A bead bowl hangs by a ball from the top of this fixed upright and spins on it at up to 200 rpm. Measured from the floor of its hole in a beech block, the hole is 4.1 mm across, flat-bottomed and 16.5 mm deep. A steel tube with a 4.2 mm bore turns around the part from 19.5 to 83 mm, and must be steadied without binding. The tube carries a hardened 5 mm steel ball whose lowest point must rest at 82 mm, on the axis. The ball brings 1.4 N in use and 100 N when someone leans on the bowl; a thumb may push sideways with 50 N at 84.5 mm. The user lowers the tube over the part by hand. Yearly need: 20,000, for dry rooms.

The side load sets the strength. Its lever to the mouth of the hole is 84.5 − 16.5 = 68 mm, so the moment is 3,400 N mm. A 4 mm rod sees 541 MPa; a 3 mm rod would see about 1,280 MPa and rattle in the bore. At 4 mm there is 0.2 mm of running play, and 0.1 mm in the hole for glue.

The ball sets the hardness. Under 1.4 N it presses on a flat at about 800 MPa, which would mark soft stainless, so I use stainless 420, hardened. Under 100 N the contact reaches about 3.3 GPa and may leave a small dent; that needs a test.

The part is cut from drawn rod to 82 mm, chamfered, hardened and ground. Both ends have a 0.5 mm chamfer, which leads into the hole below and into the tube above. The top stays flat, 3 mm across, so the ball touches it at one point.

The model, in FreeCAD:

```python
"""Pin."""

import FreeCAD as App
import Part
from FreeCAD import Vector

PIN_D, PIN_L, PIN_CHAMFER = 4, 82, 0.5  # hardened and ground

pin = Part.makeCylinder(PIN_D / 2, PIN_L)
rims = [e for e in pin.Edges if isinstance(e.Curve, Part.Circle)]
result = pin.makeChamfer(PIN_CHAMFER, rims)

Part.show(result)
```
